The front frame of a door-mounted controller covers a 218 x 150 mm cutout and presses a 1.5 mm foam seal down to 1 mm. Positions are from the cutout's centre, heights from the door's face.

- Board: 212 x 144, front at 3.6.
- Screws: four 2.9 mm tapping screws from behind, on 200 x 132, reaching 9.5.
- Pane: 83.6 x 47.6 x 1, at (−20, 25).
- Rubber keys, 15 mm, sealing against an inner face at 12.5: (61.5, 46.5), (40, 26.5), (61.5, 26.5), (83, 26.5), (40, 6.5), (61.5, 6.5), (92, −21), (92, −41), (−69, −31), (−28, −31), (−48.5, −43), (5, −31), (35, −31).
- Light pipes, 3 mm over their crush ribs, pressed in: (−90, 39), (−87, −8), (−87, −19), (−48.5, −19), (−10, −8), (−10, −19), (61.5, −19), (61.5, −30).

It may stand 30 mm proud. Yearly need: 600.

So many openings, bosses and ledges in one shell call for an injection moulding, here in flame-retardant PC-ABS. The wall is 2.5 mm, and the sides lean 2° to leave the mould.

At 247 x 178 mm the frame overlaps the cutout by 14 mm or more all round, and its rim sinks into the seal. It is 14 mm high, so the inner face lies at the 12.5 mm that the keys need.

A skirt inside reaches 1 mm into the cutout and centres the frame with about 0.2 mm a side. Ribs and four 6.5 mm bosses end at 3.6 mm, where they carry the board's edge. The screws hold in 2.3 mm holes over 5.9 mm.

The pane lies flush in a 1 mm recess on a 3 mm ledge. Key holes are 15.6 mm, so the keys move freely, and the 2.86 mm lamp holes grip their pipes.

The part in build123d (millimetres):

```python
"""Bezel. Its rim sinks into the seal, and its skirt locates in the door's cutout; the ribs carry the board's edge.
z = 0 is the rim, 1 mm in front of the door's face; z points away from the door."""

from build123d import *

DRAFT = 0.6  # degrees, on the mouldings' deep walls
BEZEL, BEZEL_H, BEZEL_WALL, BEZEL_SEAL = (247, 178), 14, 2.5, 1
CUTOUT = (218, 150)
BOARD_T = 1.6
MAIN_BOARD_Z = 2
CONTROLLER_SCREWS = (200, 132)
RIB = 1.5
WINDOW_AT, WINDOW, PANE_T, PANE_LEDGE = (-20, 25), (84, 48), 1, 3
KEY_D, KEY_PAD, KEY_PITCH = 15, (61.5, 26.5), (21.5, 20)
KEYS = [(KEY_PAD[0] + i * KEY_PITCH[0], KEY_PAD[1] + j * KEY_PITCH[1]) for i, j in ((0, 1), (-1, 0), (0, 0), (1, 0), (-1, -1), (0, -1))]
KEYS += [(92, -21), (92, -41), (-69, -31), (-28, -31), (-48.5, -43)]
STOP_KEY, START_KEY = (5, -31), (35, -31)
LAMPS = [(-90, 39), (-87, -8), (-87, -19), (-48.5, -19), (-10, -8), (-10, -19), (61.5, -19), (61.5, -30)]
HEADER_PITCH = 47


def corners(width, height):
    return [(i * width / 2, j * height / 2) for i in (-1, 1) for j in (-1, 1)]


def inset(size, wall):
    return size[0] - 2 * wall, size[1] - 2 * wall


def rectangles(width, height, at=((0, 0),), radius=0, turn=0):
    with BuildSketch(mode=Mode.PRIVATE) as sketch, Locations(*at):
        RectangleRounded(width, height, radius, turn) if radius else Rectangle(width, height, turn)
    return sketch.sketch


def circles(diameter, at=((0, 0),), flats=None):
    with BuildSketch(mode=Mode.PRIVATE) as sketch, Locations(*at):
        Circle(diameter / 2)
        if flats:
            Rectangle(flats, 2 * diameter, mode=Mode.INTERSECT)
    return sketch.sketch


def pad(sketch, start, end, on=Plane.XY, taper=0, mode=Mode.ADD):
    """Extrudes a sketch on a plane, from one height over it to another; taper narrows it on the way."""
    way = on.z_dir if end > start else -on.z_dir
    faces = [on.offset(start) * face for face in sketch.faces()]
    extrude([f if f.normal_at().dot(way) > 0 else -f for f in faces], abs(end - start), taper=taper, mode=mode)


def pocket(sketch, start, end, on=Plane.XY, taper=0):
    pad(sketch, start, end, on, taper, Mode.SUBTRACT)


def hollow(sketch, start, end, radius, on=Plane.XY, taper=DRAFT):
    """A moulding's drafted pocket, whose floor runs into its walls with that radius."""
    with BuildPart(mode=Mode.PRIVATE) as room:
        pad(sketch, start, end, on, taper)
        fillet(room.edges().group_by(Axis(on.origin, on.z_dir * (end - start)))[-1], radius)
    add(room.part, mode=Mode.SUBTRACT)


KEY_ROOM = BEZEL_SEAL + BEZEL_H - BEZEL_WALL - MAIN_BOARD_Z - BOARD_T  # from the board to the bezel's inside

inside, skirt = BEZEL_H - BEZEL_WALL, -BEZEL_SEAL - 1
with BuildPart() as bezel:
    pad(rectangles(*BEZEL, radius=4), 0, BEZEL_H, taper=2)
    fillet(bezel.edges().group_by(Axis.Z)[-1], 2)
    hollow(rectangles(*inset(BEZEL, BEZEL_WALL), radius=1.5), 0, inside, 0.8, taper=2)
    pad(rectangles(*inset(CUTOUT, 0.1), radius=2.5), inside, skirt, taper=DRAFT)  # skirt, ribs and bosses
    pocket(rectangles(*inset(CUTOUT, 0.1 + RIB), radius=1), skirt, inside, taper=DRAFT)
    x, y = (size / 2 for size in inset(BEZEL, 12))
    pad(rectangles(RIB, 20, [(HEADER_PITCH * i, s * y) for i in (-1, 0, 1) for s in (-1, 1)]), inside, inside - KEY_ROOM, taper=DRAFT)
    pad(rectangles(19, RIB, [(s * x, CONTROLLER_SCREWS[1] * j / 2) for j in (-1, 0, 1) for s in (-1, 1)]), inside, inside - KEY_ROOM, taper=DRAFT)
    pad(circles(6.5, corners(*CONTROLLER_SCREWS)), inside, inside - KEY_ROOM, taper=DRAFT)
    pocket(circles(2.3, corners(*CONTROLLER_SCREWS)), 0, inside)
    pocket(rectangles(*WINDOW, [WINDOW_AT], 2), BEZEL_H - PANE_T, BEZEL_H)
    pocket(rectangles(*inset(WINDOW, PANE_LEDGE), [WINDOW_AT], 1), inside, BEZEL_H)
    pocket(circles(KEY_D + 0.6, KEYS + [STOP_KEY, START_KEY]), inside, BEZEL_H)
    pocket(circles(2.86, LAMPS), inside, BEZEL_H)

result = bezel.part
```
